- At the top of its travel a lifting carriage must land on a fixed stop. This part holds the buffer between them.
- Datum: the carriage plate's face toward the column, and the middle between two M8 screws that come through it, 28 mm apart on a level line. They reach 8.5 mm out of the face.
- Buffer: 25 mm across, 29 high, with an M6 stud 10 mm long. It points up; its seat must be 12.5 mm above the screws.
- Fixed stop: overhead, from 11 to 46 mm out from the plate.
- Column face: 46 mm out, and it slides past.
- Guide blocks: 30 mm to one side of the middle, 50 to the other.
- Load: 5 kN downward on the buffer if the drive runs on at its peak.
- 100 a year, indoors, in metal dust.

A short block does this job: S235 flat bar, sawn to 40 × 46 × 25 mm, then drilled and tapped in a jig.

It stands 40 mm out from the plate, which leaves 6 mm to the column. The buffer's M6 hole is 24 mm out, so the whole 25 mm buffer, from 11.5 to 36.5 mm, meets the stop.

The load tries to tip the block about its lower edge. With the screws at mid-height, 12.5 mm above that edge, they share 5 × 24/12.5 = 9.6 kN, or 4.8 kN each, which an M8 carries easily. Their threads are 11 mm deep for 8.5 mm of screw.

The 46 mm width leaves 9 mm of steel outside each screw's centre and 7 mm to the nearer guide block. The edges are tumbled, and the block is blackened.

CAD program (build123d, mm):

```python
"""Buffer lug. x = 0 is the carriage plate's face, y = 0 the middle between the screws, and z = 0 the underside, 12.5 mm below the screws."""

from math import radians, tan
from build123d import *

PITCH = {4: 0.7, 5: 0.8, 6: 1, 8: 1.25, 10: 1.5, 12: 1.75, 14: 2, 16: 2}
BUFFER_H = 29
STOP_Z = 2160
ARM_Z = 1496
LIFT_UP = 470
CARRIAGE_H = 200
CARRIAGE_Z = ARM_Z + CARRIAGE_H / 2
LUG_Y, LUG_W, LUG_H, LUG_OUT = 8, 46, 25, 40
LUG_Z = STOP_Z - LIFT_UP - BUFFER_H - LUG_H
LUG_SCREWS = [(LUG_Y + s, LUG_Z + LUG_H / 2 - CARRIAGE_Z) for s in (-14, 14)]
LUG_TOP_X = 24
CUT = Mode.SUBTRACT


def facing(origin, z, x=None):
    """A place whose z axis points the given way."""
    return Plane(origin, x_dir=x or ((0, 1, 0) if z[0] else (1, 0, 0)), z_dir=z).location


def outline(points, plane=Plane.XY):
    return plane * Face(Wire.make_polygon([(u, v, 0) for u, v in points]))


def drilled(places, steps):
    """Blind holes down each place's z axis: (diameter, depth) steps, the last ending in a 118 degree point."""
    points, top = [(0, 0)], 0
    for d, depth in steps:
        points += [(d / 2, -top), (d / 2, -depth)]
        top = depth
    tool = Solid.revolve(outline(points + [(0, -top - d / 2 / tan(radians(59)))], Plane.XZ), 360, Axis.Z)
    add([place * tool for place in places], mode=CUT)


def tapped(places, size, depth):
    """Blind threads; the core hole goes two pitches deeper."""
    drilled(places, [(size, depth), (round(size - PITCH[size], 1), depth + 2 * PITCH[size])])


def lug_holes():
    return [((0, y - LUG_Y, LUG_H / 2), (-1, 0, 0), 8, 11) for y, _ in LUG_SCREWS] + [((LUG_TOP_X, 0, LUG_H), (0, 0, 1), 6, 12)]


with BuildPart() as lug:
    with BuildSketch():
        Rectangle(LUG_OUT, LUG_W, align=(Align.MIN, Align.CENTER))
    extrude(amount=LUG_H)
    for at, out, size, depth in lug_holes():
        tapped([facing(at, out)], size, depth)

result = lug.part
```
